A spring link keeps the wire of a subsea saw tight, and its movement has to work a small hydraulic plunger beside it. The striker rides fast on the link's 12 mm rod, inside a window in a 50 mm square block; the block slides along the rod. From the rod's axis, the window is 42 mm high, closed at 20 mm on one side and open on the other, where the block's face is at 25 mm. Within the window the striker may take up 23 mm along the rod. An 8 mm hole in the block's underside, straight below the rod's axis, lets a pin be driven up into the striker. It carries a 10 mm steel tappet, 75 mm long, parallel to the rod and 45 mm from it on the open side, starting level with the striker's front. If the wire breaks, the block hits a rubber buffer at the striker's back with 47 J, and the buffer gives about 10 mm. One a saw, 20 a year.

The job needs a tongue in the window and an arm outside it, so I mill both from one aluminium block as an L.

The tongue is 16 mm along the rod and 41 mm high. With 0.5 mm above and below, the window keeps it from turning and the tappet in line. It ends 6 mm short of the closed side. The arm starts 1 mm outside the block's face and is 68 mm long, so it guides nearly the whole tappet in a 10.1 mm bore. An M8 screw from above clamps the tappet where it is set.

A 5 mm cross pin fixes the striker to the rod. The buffer's mean force is 47 J / 10 mm = 4.7 kN, which is 4,700 / (2 x 19.6) = 120 MPa of shear in the pin. The peak may be twice that, so this joint needs a wire-break test. The inner corner has a 5.5 mm radius, which an 11 mm cutter leaves.

The part in CadQuery (millimetres):

```python
"""Striker."""

import cadquery as cq

BLOCK_SQ = 50
WINDOW_H = 42
STRIKER_PIN = (5, 30)
STRIKER_T = 16
STRIKER_H = WINDOW_H - 1
ACTUATOR_Y = -45
WING_L, WING_Y, WING_BOLT_S = 68, (-26, -64), 14  # the striker's wing, level with the block's top
TAPPET_D = 10
SPRING_ROD_D = 12

inner, outer, top = *WING_Y, BLOCK_SQ / 2

striker = (
    cq.Workplane("XY", origin=(0, 0, -STRIKER_H / 2))
    .polyline([(0, 14), (0, outer), (WING_L, outer), (WING_L, inner), (STRIKER_T, inner), (STRIKER_T, 14)])
    .close()
    .extrude(STRIKER_H / 2 + top)
    .edges("|Z")
    .edges(cq.selectors.NearestToPointSelector((STRIKER_T, inner, 0)))
    .fillet(5.5)
)

# the tongue goes into the window
striker = striker.cut(
    cq.Workplane("XY", origin=(0, inner, STRIKER_H / 2)).box(WING_L, BLOCK_SQ, top, centered=False)
)

spring_rod = cq.Workplane("YZ").circle(SPRING_ROD_D / 2).extrude(STRIKER_T)
tappet = cq.Workplane("YZ", origin=(0, ACTUATOR_Y, 0)).circle((TAPPET_D + 0.1) / 2).extrude(WING_L)
pin = (
    cq.Workplane("XY", origin=(STRIKER_T / 2, 0, 0))
    .circle(STRIKER_PIN[0] / 2)
    .extrude(STRIKER_H, both=True)
)
wing_bolt = cq.Workplane("XY", origin=(WING_BOLT_S, ACTUATOR_Y, 0)).circle(8 / 2).extrude(top)

result = striker.cut(spring_rod).cut(tappet).cut(pin).cut(wing_bolt)
```
